Front half of a tilting camera's case, 60,000 a year. It holds the camera module and half of each pivot.

Datum: the tilt axis, x to the camera's left, z up, depth forward. The halves meet at depth 0.
- Yoke arms stand 27.4 mm apart. The ground is 23.5 mm below the axis, and the case tilts 24 degrees up to 94 down. The yoke also rolls it, up to 36.5 degrees either way about the depth axis.
- Pivots on the axis: a 4 mm shaft with a 0.3 mm flat from x = 9 outward, and a plain 4 mm sleeve from x = -9.7 outward.
- The right yoke arm has a stop slot for a lug 2 mm wide, between radii 7 and 8.5, reaching x = -14.6. The motor can drive it onto the stop with 8 mN m.
- Module: board face at depth 5, screws at (-6.2, -5) and (-2, 2.6). Lens 8.4 mm across at (2.5, -7.6), ending at depth 12.6, with a 120 degree diagonal view.
- The back half brings screws at (-7.2, -12.2) and (7.4, 9.2).
- Also to seat: a 3.7 mm lens at (4, 5.6), and a blue window, 1.3 mm thick, within x = -10.8 to -4.6, z = 0 to 10.6.

Two limits shape the case: the gap between the arms and the ground. It is 25.5 mm wide and its face lies at depth 14.4. The lower front corner is 20.9 mm from the axis, so it clears the ground by 2.6 mm at its worst tilt. With 24 degrees of roll as well, the rounded end of that corner reaches 22.4 mm from the origin, and 1.1 mm is left.

It is moulded in PC-ABS with 1.2 mm walls, open at the back, so that one core forms all the bosses. Two posts and two pivot pads reach back to the joint. Each pad holds half of a 4.04 mm seat, and the back half closes it.

The upper part of the face is a brow that stands out to depth 16.6. It gives the small lens a recess and the window a pocket. Its lower edge is 6 mm above the main lens's axis and 4 mm ahead of the lens, which leaves 56 degrees upward. The main opening flares from 8.6 to 12 mm.

The stop lug is moulded on the right side. At 7.65 mm radius the motor's 8 mN m loads it with about 1 N. It is a flat block, so its lower front corner reaches further out than its outer face. With that face 8.4 mm below the axis, the corner would lie at 8.63 mm radius, past the 8.5 mm allowed and 0.02 mm from the slot's wall, where it would rub as the camera tilts. The face therefore lies at 8.2 mm, which puts the corner at 8.44 mm.

The model, in CadQuery:

```python
"""Camera front. The tilt axis is the x axis, z is up and depth runs toward -y."""

import math
import cadquery as cq

WALL = 1.2
DRAFT, LEAST_DRAFT = 0.7, 0.55
PLAY = 0.1  # between mouldings that nest
GLUE = 0.04  # on the diameter of a bonded seat
PILOT = 1.35
CAMERA = [(10.2, -15.8, 3.6), (13, -1, 16), (10.6, 12.8, 3.6)]  # x, z about the pitch axis
CAMERA_FACE, CAMERA_BROW = 14.4, 16.6
MAIN_LENS, UPPER_LENS = (2.5, -7.6), (4, 5.6)
BLUE_WINDOW = [(-10.8, 0, 1), (-5.8, 0, 1), (-4.6, 10.6, 1), (-9.2, 10.6, 1.6)]
LENS_POCKET = [(-4.4, -0.4, 1.4), (10.8, -0.4, 1.4), (9.1, 11.2, 2.6), (-3.2, 11.2, 1.8)]
MODULE_DEPTH = 5  # of the sensor board's front face, ahead of the pitch axis
CAMERA_SCREWS = [(-7.2, -12.2), (7.4, 9.2)]
MODULE_SCREWS = [(-6.2, -5), (-2, 2.6)]
YOKE_IN = 14
GIMBAL_SHAFT = (4, 7.7, 2.6)
PITCH_LUG = (2, 7.1, 8.2)  # width, inner and outer face; its front corner lies at 8.44 mm radius
PIVOT_BEARING = (4, 7, 2.5)  # MR74


def slope(angle):
    return math.tan(math.radians(angle))


def both(half):
    """The whole outline from its left half."""
    return [*half, *[(-c[0], *c[1:]) for c in reversed(half) if c[0]]]


def rect(x0, x1, y0, y1, r=0):
    return [(x0, y0, r), (x1, y0, r), (x1, y1, r), (x0, y1, r)]


def outline(corners, depth, inset=0.0):
    """A closed wire through anticlockwise corners, each with its radius, moved inward by inset."""
    points, ends = [cq.Vector(c[0], c[1], 0) for c in corners], []
    for k, (p, c) in enumerate(zip(points, corners)):
        a, b = (p - points[k - 1]).normalized(), (points[(k + 1) % len(points)] - p).normalized()
        turn = math.atan2(a.cross(b).z, a.dot(b))
        p = p + cq.Vector(-a.y - b.y, a.x + b.x, 0) * (inset / (1 + a.dot(b)))
        r = max(c[2] - inset * math.copysign(1, turn), 0.2) if c[2] else 0
        reach = r * math.tan(abs(turn) / 2)
        middle = p + (b - a).normalized() * (r / math.cos(turn / 2) - r) if r else None
        ends.append((p - a * reach, middle, p + b * reach))
    edges = []
    for (start, middle, end), after in zip(ends, ends[1:] + ends[:1]):
        if middle is not None:
            edges.append(cq.Edge.makeThreePointArc(start, middle, end))
        if (after[0] - end).Length > 1e-6:
            edges.append(cq.Edge.makeLine(end, after[0]))
    plane = cq.Plane.named("XZ", origin=(0, -depth, 0))
    return cq.Wire.assembleEdges(edges).moved(plane.location)


def stack(corners, *levels):
    """A solid with straight sides through levels (depth, inset)."""
    wires = [outline(corners, depth, inset) for depth, inset in levels]
    return cq.Workplane(obj=cq.Solid.makeLoft(wires, True))


def drafted(corners, a, b, angle=DRAFT):
    """Narrows from a toward b."""
    return stack(corners, (a, 0), (b, abs(b - a) * slope(angle)))


def pin(d, a, b, at, angle=DRAFT):
    """A round boss or core pin, d across at a, which narrows toward b."""
    length = abs(b - a)
    cone = cq.Solid.makeCone(
        d / 2, d / 2 - length * slope(angle), length,
        cq.Vector(at[0], -a, at[1]), cq.Vector(0, a - b, 0),
    )
    return cq.Workplane(obj=cone)


def rod(d, a, b, at):
    return cq.Workplane("XZ", origin=(at[0], -a, at[1])).circle(d / 2).extrude(b - a)


def boss(root, tip, at, d):
    """A screw boss, d across at its tip."""
    return pin(d, tip, root, at, -DRAFT)


def pilot(mouth, end, at):
    """The hole in which a screw forms its thread."""
    return pin(PILOT + 0.05, mouth, end, at, LEAST_DRAFT)


def camera_body(wall=0.0):
    """The front half of the camera; with a wall, the room in it."""
    depth, bevel = CAMERA_FACE - wall, 0.5
    return stack(
        both(CAMERA),
        (-wall, wall),
        (depth - bevel, wall + 0.2),
        (depth, wall + 0.2 + (0 if wall else bevel) + 0.01),
    )


def pitch_lug():
    """On the camera's right side under the pivot; it runs in a slot of the yoke."""
    wide, inner, outer = PITCH_LUG
    left = -YOKE_IN - 0.6
    return cq.Workplane("XY").box(-11 - left, wide, outer - inner, centered=False).translate((left, -wide, -outer))


def camera_posts():
    """Pads for the two pivots and corner posts for the two screws that close the case."""
    posts = drafted(rect(9.7, 14, -3.2, 3.2), 0, 16, angle=-LEAST_DRAFT).mirror("YZ", union=True)
    for at in CAMERA_SCREWS:
        posts = posts.union(boss(16, 0, at, 5.4))
    return posts.intersect(camera_body(WALL / 2))


def camera_brow():
    corners = both([(12.2, -1.6, 1), (10.2, 12.4, 3.4)])
    return stack(corners, (CAMERA_FACE - 1, 0), (CAMERA_BROW - 0.3, 0.1), (CAMERA_BROW, 0.4))


front = camera_body().union(camera_brow()).union(pitch_lug()).cut(camera_body(WALL))

front = front.cut(drafted(LENS_POCKET, CAMERA_BROW, CAMERA_FACE - 0.1, angle=3))
window = cq.Solid.extrudeLinear(outline(BLUE_WINDOW, CAMERA_BROW - 1.2, -PLAY), [], cq.Vector(0, -1.2, 0))
front = front.cut(cq.Workplane(obj=window))

front = front.union(rod(7.4, CAMERA_FACE - 2.8, CAMERA_FACE - 1, UPPER_LENS))
front = front.union(rod(12.4, CAMERA_FACE - 2.6, CAMERA_FACE - 1, MAIN_LENS))
for d, deep in ((6.2, 0.5), (5, 1), (3.8, 1.8), (2.2, 3)):
    front = front.cut(rod(d, CAMERA_FACE - deep, CAMERA_FACE, UPPER_LENS))
front = front.cut(pin(12, CAMERA_FACE, CAMERA_FACE - 1.8, MAIN_LENS, 42))
front = front.cut(rod(8.6, CAMERA_FACE - 3, CAMERA_FACE, MAIN_LENS))

front = front.union(camera_posts())
for at in MODULE_SCREWS:
    front = front.union(boss(CAMERA_FACE - 0.8, MODULE_DEPTH, at, 3.4))
for places, tip in ((CAMERA_SCREWS, 0), (MODULE_SCREWS, MODULE_DEPTH)):
    for at in places:
        front = front.cut(pilot(tip, CAMERA_FACE - 2.8, at))

for d, x in ((GIMBAL_SHAFT[0], 9), (PIVOT_BEARING[0], -16)):
    front = front.cut(cq.Workplane("YZ", origin=(x, 0, 0)).circle((d + GLUE) / 2).extrude(7))

result = front
```
